- The housing joins the pitch and roll joints of a small robot's wrist, and contains the roll motor.
- Datum: the pitch axis (x) and roll axis (z) cross at zero.
- It swings ±120° in a fork 61 mm wide. The fork's throat lies 36 mm behind the pitch axis. At each end of the swing, a face of it lies 28.6 mm from that axis, along the housing's flank.
- Right side: bearing 50 mm outside, x = 19 to 25; reducer hub at x = 14, on a friction shim 0.15 mm thick, bore 11, six M3 on a 17 mm circle; input shaft bearing 9 mm outside, x = 13 to 17.
- Left side: bearing 37 mm outside, x = −30 to −23; cables enter through it.
- Toward the tool: stator 36 mm across, z = 23.5 to 29.5; encoder board 30 × 20 mm at z = 15; joint face at z = 36 with six M3 on a 44 mm circle and four M2.5 at x = ±26.5, y = ±23.5.
- Peak torque: 19 N·m pitch, 12 N·m roll.
- 150 a year.

The housing is full of seats, and they face three ways. A casting would be machined nearly all over, so I mill the piece from a block of 6061-T6 in three main set-ups: reducer side, cable side, motor side.

The fork sets the outside. The width is 60 mm, which leaves 0.5 mm a side. Behind the pitch axis the housing is round with a 33 mm radius, and clears the throat by 3 mm. Toward the tool it becomes a box 54 mm deep, whose flanks clear the throat's faces by 1.6 mm at ±120°.

From the right, stepped bores take the large bearing and the reducer's cup. A spigot at the bottom centres the hub outside and holds the input shaft's small bearing inside, so both share one centre.

The stator's bore opens at the joint face and stops on a ledge at z = 23.5. Below it lies a pocket for the encoder board, with corners rounded for the cutter. A 4 mm hole lets the motor's leads through to the cable side.

The model, in CadQuery:

```python
"""Wrist housing."""

import math
import cadquery as cq

PITCH = {2: 0.4, 2.5: 0.45, 3: 0.5, 4: 0.7, 5: 0.8, 6: 1}  # ISO metric coarse
TIGHT, FIRM = 0.01, 0.02  # interference of small and of large bearings: shafts k5, seats N7
SLIP = 0.04  # added to the stator's bore, for the bond line
SNUG = 0.02
SHIM = 0.15  # diamond friction shims let the flexsplines' screws carry twice the peak torque

CUP_DROP, CUP_BOSS, CUP_BOSS_T, CUP_BORE, CUP_BPCD, CUP_BN = 18.5, 23, 3, 11, 17, 6
SHORT_PCD, SHORT_N = 44, 6
STATOR_OD = 36
ENCODER_L = 30
ENCODER_W = 20
ENCODER_CORNER = 4
ENCODER_SCREWS = [(0, 12.2), (0, -12.2)]
NOSE_R = 33
FORK_IN = 30.5
PITCH_SEAT = FORK_IN + 2
PITCH_BOSS = PITCH_SEAT - CUP_DROP
PITCH_WEB = PITCH_BOSS - SHIM
PITCH_SPIGOT = PITCH_BOSS + CUP_BOSS_T
WRIST_HALF = 30
WRIST_BOX = 27
WRIST_FACE = 36
ROLL_BOARD_Z = 15
ROLL_ROOM_Z = 19.7
ROLL_STACK_Z = 23.5
ROLL_LEADS = (-13.6, 5.5)


def blind(mouths, d, depth, core, deep):
    """Threads are plain at the major diameter; a blind hole ends in its drill's point."""
    step = [(d / 2, -depth)] if core < d else []
    tip = -deep - core / 2 * math.tan(math.radians(20))
    points = [(0, 1), (d / 2, 1), *step, (core / 2, -depth)]
    if deep > depth:
        points.append((core / 2, -deep))
    points.append((0, tip))
    tool = cq.Workplane("XZ").polyline(points).close().revolve(360, (0, 0), (0, 1)).val()
    return mouths.eachpoint(lambda loc: tool.moved(loc), True)


def tapped(mouths, m, depth):
    return blind(mouths, m, depth, round(m - PITCH[m], 2), depth + 2 * PITCH[m])


def top(z):
    return cq.Workplane("XY", origin=(0, 0, z))


def side(x):
    return cq.Workplane("YZ", origin=(x, 0, 0))


# (diameter, x)
WRIST_CUP_ROOM = [
    (0, WRIST_HALF), (51, WRIST_HALF), (51, 25), (50 - FIRM, 25), (50 - FIRM, 19), (46, 19), (46, 18.5), (37.5, 18.5),
    (37.5, PITCH_BOSS - 0.7), (CUP_BOSS, PITCH_BOSS - 0.7), (CUP_BOSS, PITCH_WEB),
    (CUP_BORE - SNUG, PITCH_WEB), (CUP_BORE - SNUG, PITCH_SPIGOT), (9 - TIGHT, PITCH_SPIGOT),
    (9 - TIGHT, PITCH_SPIGOT - 4), (7, PITCH_SPIGOT - 4), (7, PITCH_SPIGOT - 5), (0, PITCH_SPIGOT - 5),
]

# outline: a round nose that runs into a box
CORNER_R = 8.2  # a cutter's radius
corner_y = WRIST_BOX + CORNER_R
corner_z = math.sqrt((NOSE_R + CORNER_R) ** 2 - corner_y**2)
nose_y, nose_z = (v * NOSE_R / (NOSE_R + CORNER_R) for v in (corner_y, corner_z))

wrist = (
    side(0)
    .moveTo(WRIST_BOX, WRIST_FACE)
    .lineTo(WRIST_BOX, corner_z)
    .tangentArcPoint((nose_y, nose_z), relative=False)
    .threePointArc((0, -NOSE_R), (-nose_y, nose_z))
    .tangentArcPoint((-WRIST_BOX, corner_z), relative=False)
    .lineTo(-WRIST_BOX, WRIST_FACE)
    .close()
    .extrude(WRIST_HALF, both=True)
)

# pitch side: cup room, and the bearing's seat across from it
cup_room = (
    cq.Workplane("XY")
    .polyline([(x, d / 2) for d, x in WRIST_CUP_ROOM])
    .close()
    .revolve(360, (0, 0), (1, 0))
)
wrist = (
    wrist.cut(cup_room)
    .cut(side(-WRIST_HALF).circle((37 - FIRM) / 2).extrude(7))
    .cut(side(-WRIST_HALF).circle(33 / 2).extrude(WRIST_HALF - 5))
)

# roll side: stator, encoder board and the board's parts
board = (
    top(ROLL_BOARD_Z)
    .rect(ENCODER_W + 0.6, ENCODER_L + 0.6)
    .extrude(ROLL_STACK_Z - ROLL_BOARD_Z)
    .edges("|Z")
    .fillet(ENCODER_CORNER + 0.3)
)
parts = top(ROLL_BOARD_Z - 3.5).rect(ENCODER_W + 0.6, 19).extrude(3.5).edges("|Z").fillet(3.2)
wrist = (
    wrist.cut(top(ROLL_STACK_Z).circle((STATOR_OD + SLIP) / 2).extrude(WRIST_FACE - ROLL_STACK_Z))
    .cut(top(ROLL_ROOM_Z).circle(34 / 2).extrude(ROLL_STACK_Z - ROLL_ROOM_Z))
    .cut(board)
    .cut(parts)
)

# holes
mark = cq.Workplane(cq.Plane((3 - WRIST_HALF, 0, -NOSE_R), (1, 0, 0), (0, 0, -1)))
wrist = (
    wrist.cut(tapped(side(PITCH_WEB).polarArray(CUP_BPCD / 2, 0, 360, CUP_BN), 3, 5.7))
    .cut(tapped(top(WRIST_FACE).polarArray(SHORT_PCD / 2, 30, 360, SHORT_N), 3, 5.3))
    .cut(tapped(top(WRIST_FACE).rarray(2 * 26.5, 2 * 23.5, 2, 2), 2.5, 6))
    .cut(tapped(top(ROLL_BOARD_Z).pushPoints(ENCODER_SCREWS), 2, 4.2))
    .cut(top(ROLL_ROOM_Z + 1).pushPoints([ROLL_LEADS]).circle(4 / 2).extrude(-7.5))
    # A dot that is lined up with one on the fork: the two find the motor's turn, and its encoder the rest.
    .cut(blind(mark.pushPoints([(0, 0)]), 1.5, 1, 1.5, 1))
)

result = wrist
```
